- Seat for a lidar on top of a robot cart's mast. Datum: the lidar's axis, x across and y forward.
- Above: a flat lidar foot 103 mm in diameter. It has a 1/4-20 thread on the axis, 7.2 mm deep, and two pin sockets at y ±44.45, 6 mm deep, for 4 mm pins.
- Below: two 30 × 30 mm uprights centred at x ±37, each with an M8 thread 20 mm deep in its end. The gap between them is open for a key.
- The lidar must return to the same heading after removal.
- Lidar and antenna weigh about 1.1 kg; allow 3 g.
- Outdoors, ten a year.

The lidar's foot covers all but the plate's corners, so nothing may stand above the plate beneath it except the pins. The two M8 screws into the uprights are therefore countersunk, 18 mm across. In 7.94 mm of 6061 that leaves 3.4 mm of metal under each cone.

Thickness also suits the other fixings. A 14.3 mm sensor screw from below passes the plate and enters the lidar by 6.4 mm, short of the thread's 7.2 mm. Pins 12 mm long are held over the full thickness and stand 4.1 mm proud, within their sockets.

Heading depends on the pins, so their holes are reamed to 3.98 mm for a press fit. The central hole is 7 mm and only clears its screw. The two pins are alike, so they would also take the lidar half a turn round: it must go back with its lead to the rear.

The plate is 104 mm square, flush with the uprights' outer faces. The blank is laser-cut, then drilled, countersunk and reamed in one jig so that pins and mast screws stay in line, and anodised.

The part in CadQuery (millimetres):

```python
"""Lidar plate."""

import cadquery as cq

THICK_PLATE = 7.94
CLEAR = {3: 3.4, 4: 4.5, 5: 5.5, 6: 6.6, 8: 9}
PROFILE = 30
MAST_X = 37
MAST_W = 2 * MAST_X + PROFILE
LIDAR_SCREW_HOLE = 7
LIDAR_PINS = 88.9
PIN_D = 4
COUNTERSINK_D = 18
PIN_HOLE = PIN_D - 0.02

result = (
    cq.Workplane("XY")
    .box(MAST_W, MAST_W, THICK_PLATE, centered=(True, True, False))
    .edges("|Z")
    .fillet(6)
    .faces(">Z")
    .workplane(origin=(0, 0, THICK_PLATE))
    .hole(LIDAR_SCREW_HOLE)
    .pushPoints([(0, -LIDAR_PINS / 2), (0, LIDAR_PINS / 2)])
    .hole(PIN_HOLE)
    .pushPoints([(-MAST_X, 0), (MAST_X, 0)])
    .cskHole(CLEAR[8], COUNTERSINK_D, 90)
)
```
